Six thousand motors a year need a lid over the resolver and wiring at the rear. It comes off for service, keeps dust out and must be earthed through the housing.

The housing's rear face is flat. Its outer edge, right half, as (x, y, corner radius) from the shaft axis and mirrored about x = 0: (32.8, 49, 2), (32.8, 30, 4), (41.5, 20, 5), (46.8, 18, 5), (46.8, −29.3, 6), (33.4, −29.3, 2), (24.8, −36.7, 40), (15.3, −41.8, 1.5), (13.5, −47.8, 3). That edge is rounded, so the flat begins about 0.7 further in. M3 threads wait at (±29, 36), (±38.5, −23) and (0, −42).

A soft sponge gasket lies in a rebate inside the screws and is squeezed flush with the face. Everything inside ends at least 0.6 below the face. No outside load acts on the lid beyond handling.

Nothing inside reaches the rear face and the gasket has its own rebate, so the lid can be a plain flat blank. That needs one pierce-and-blank tool and no forming.

I use 5052-H32 aluminium, 1.2 thick. It only has to press a soft sponge and survive handling, and the metal-to-metal seat stops the screws from bending it.

The outline follows the housing about 1 mm inside its edge at the lower sides and bottom, and nearly 2 mm at the top. Beside the upper screws it comes within 0.2 of the edge, slightly over the rounding, to leave metal outside the holes. Five 3.4 holes take the M3 screws. The narrowest strip between a hole and the edge is about 1.9, at the upper pair, still more than the sheet's thickness, so the punch does not tear it. Earthing runs through the bare inner face and the lowest screw, which has a toothed washer.

The part in CadQuery (millimetres):

```python
"""Rear cover."""

import cadquery as cq

CLEARANCE = {3: 3.4, 4: 4.5}
COVER = [(29.4, 47.2, 2.5), (32.6, 39, 6), (32.6, 29, 5), (40.8, 19.2, 6), (45.8, 17.2, 4), (45.8, -28, 5), (32.8, -28, 3), (24.2, -35.9, 40), (14.6, -41, 2.5), (12.8, -46.8, 2)]
COVER_T = 1.2
COVER_SCREWS = [(29, 36), (-29, 36), (-38.5, -23), (38.5, -23), (0, -42)]  # the last bonds the cover


def mirrored(half):
    return [*half, *((-x, *rest) for x, *rest in reversed(half))]


def plate(corners, thickness):
    """A flat plate through corners (x, y, radius)."""
    body = cq.Workplane("XY").polyline([c[:2] for c in corners]).close().extrude(thickness)
    for x, y, radius in corners:
        body = body.edges(cq.selectors.NearestToPointSelector((x, y, thickness / 2))).fillet(radius)
    return body


cover = (
    plate(mirrored(COVER), COVER_T)
    .faces(">Z")
    .workplane(origin=(0, 0, 0))
    .pushPoints(COVER_SCREWS)
    .hole(CLEARANCE[3])
)

result = cover
```
